This is the core of a key-tightened drill chuck, 50,000 a year; heights run from the spindle shoulder. It takes a 3/8-24 UNF spindle thread 13 mm long, an M5 countersunk screw (10 mm head) from the front, 10 mm shanks 20 mm deep, and a key's 6 mm pilot, radially at height 37.5 between the jaws; three 5.96 mm jaw rods, 120° apart, slide on axes at 14° meeting at height 60, their open tails stopping at height 4 between radii 10.9 and 15.7, their shut backs fully round only above 45.65. A split nut fills heights 20.05 to 26.45 (least bore 19.1 mm) with a 24.6 mm running bore from there to 30.6, a sleeve with a 27.15 mm lip at 1.8 to 3.8 and a 30.45 mm bore slides on from the rear; the nut thrusts 5.7 kN rearward and each jaw 3.2 kN outward.

Nearly every surface is round, so the body is turned from C45 bar, which also lets the nose be induction hardened where the jaws press.

The nut sits in a groove from height 20 to 26.5, with 0.1 mm of end play, between a 30 mm collar and the 24.5 mm nose. The groove's 17 mm core clears the nut's bore. At its front the jaw bores leave about 105 mm², so even 5.7 kN makes only 54 MPa.

The nose ends at 49.5, which keeps 3.6 mm of each round back in its 6 mm bore when shut. Behind the collar, a waist tapering from 20.5 to 15.5 mm makes room for the tails, which stop on a 27 mm flange.

The socket has 15 mm of full thread. The 10.5 mm tool bore is 22.5 mm deep, with the screw's seat at its bottom. Three 6.1 mm keyholes stop 0.8 mm short of it. Jaw bores and keyholes are drilled before the tool bore, while the nose is solid.

The model, in OpenSCAD:

```openscad
// Body.

$fn = 96;
eps = 0.01;

BODY_LENGTH = 49.5;
NOSE_D = 24.5;
NOSE_FLAT_D = 16.5;
NOSE_CONE = 4.2;
MOUTH_D = 11.7;  // a cone down to the tool bore
MOUTH_DEPTH = 2.4;
TOOL_BORE_D = 10.5;
TOOL_BORE_Z = 27;
KEYHOLE_D = 6.1;  // takes the 6 mm pilot of a DIN 6349 S2A key
KEYHOLE_Z = 37.5;
KEYHOLE_DEPTH = 4.4;
KEYHOLE_POINT = 118;
GROOVE_D = 17;  // takes the nut
GROOVE_REAR_Z = 20;
GROOVE_FRONT_Z = 26.5;
NOSE_CHAMFER = 0.6;  // clears the radius inside the nut
COLLAR_D = 30;  // thrust collar
COLLAR_Z = 15.5;
NECK_D = 15.5;  // room for the jaw tails
NECK_Z = 12;
WAIST_D = 20.5;
FLANGE_D = 27;
FLANGE_Z = 4;
FLANGE_CONE = 1.5;
SPINDLE_FACE_D = 19;
MOUNT_D = 9.525;
MOUNT_DEPTH = 15;
TAP_DEPTH = MOUNT_DEPTH + 2.5;  // the tap's lead runs on past the full thread
MOUNT_CORE_D = 8.5;
MOUNT_CORE_DEPTH = TAP_DEPTH + 2;
SCREW_HOLE_D = 5.5;  // takes the left-hand countersunk M5 locking screw
SEAT_D = 10;
SEAT_Z = 26.5;
SEAT_ANGLE = 90;
DRILL_POINT = 140;
EDGE = 0.3;
CORNER_R = 0.5;
JAWS = 3;
JAW_ANGLE = 14;  // the bores' axes meet at the apex, where the shut tips lie
APEX_Z = 60;
JAW_BORE_D = 6;

function point_length(d, point = DRILL_POINT) = d / 2 / tan(point / 2);

function arc(centre, r, from, to, steps = 12) =
    [for (i = [0 : steps])
        let (a = from + (to - from) * i / steps)
        centre + r * [cos(a), sin(a)]];

// A drilled hole with its point, from the origin down.
module drilled(d, depth, point = DRILL_POINT) {
    rotate_extrude()
        polygon([[0, -depth - point_length(d, point)], [d / 2, -depth], [d / 2, eps], [0, eps]]);
}

// A countersunk hole from the origin down, with room for the head above it.
module countersunk(d, sink_d, depth, angle, head_room = 1) {
    rotate_extrude()
        polygon([[0, -depth], [d / 2, -depth], [d / 2, -(sink_d - d) / 2 / tan(angle / 2)],
                 [sink_d / 2, 0], [sink_d / 2, head_room], [0, head_room]]);
}

module section() {
    polygon(concat(
        [[0, 0], [SPINDLE_FACE_D / 2, 0], [FLANGE_D / 2, FLANGE_CONE], [FLANGE_D / 2, FLANGE_Z],
         [WAIST_D / 2, FLANGE_Z], [NECK_D / 2, NECK_Z], [NECK_D / 2, COLLAR_Z],
         [COLLAR_D / 2 - EDGE, COLLAR_Z], [COLLAR_D / 2, COLLAR_Z + EDGE], [COLLAR_D / 2, GROOVE_REAR_Z]],
        arc([GROOVE_D / 2 + CORNER_R, GROOVE_REAR_Z + CORNER_R], CORNER_R, 270, 180),
        arc([GROOVE_D / 2 + CORNER_R, GROOVE_FRONT_Z - CORNER_R], CORNER_R, 180, 90),
        [[NOSE_D / 2 - NOSE_CHAMFER, GROOVE_FRONT_Z], [NOSE_D / 2, GROOVE_FRONT_Z + NOSE_CHAMFER],
         [NOSE_D / 2, BODY_LENGTH - NOSE_CONE], [NOSE_FLAT_D / 2, BODY_LENGTH], [0, BODY_LENGTH]]
    ));
}

module body() {
    difference() {
        rotate_extrude() section();

        // Mouth, tool bore and the seat of the locking screw
        translate([0, 0, BODY_LENGTH]) {
            rotate_extrude()
                polygon([[0, -MOUTH_DEPTH], [TOOL_BORE_D / 2, -MOUTH_DEPTH],
                         [MOUTH_D / 2, 0], [MOUTH_D / 2, eps], [0, eps]]);
            drilled(TOOL_BORE_D, BODY_LENGTH - TOOL_BORE_Z);
        }
        translate([0, 0, SEAT_Z])
            countersunk(SCREW_HOLE_D, SEAT_D, SEAT_Z, SEAT_ANGLE);

        // Spindle socket
        rotate([180, 0, 0]) {
            countersunk(MOUNT_D, MOUNT_D + 2 * EDGE, TAP_DEPTH, 90);
            drilled(MOUNT_CORE_D, MOUNT_CORE_DEPTH);
        }

        // Jaw bores, through nose and collar, and keyholes midway between them
        jaw_bore_length = (APEX_Z - NECK_Z) / cos(JAW_ANGLE);
        for (n = [0 : JAWS - 1]) {
            translate([0, 0, APEX_Z])
                rotate([0, -JAW_ANGLE, n * 360 / JAWS])
                    translate([0, 0, -jaw_bore_length])
                        cylinder(d = JAW_BORE_D, h = jaw_bore_length);
            rotate([0, 0, (n + 0.5) * 360 / JAWS])
                translate([NOSE_D / 2, 0, KEYHOLE_Z])
                    rotate([0, 90, 0])
                        drilled(KEYHOLE_D, KEYHOLE_DEPTH, KEYHOLE_POINT);
        }
    }
}

body();
```
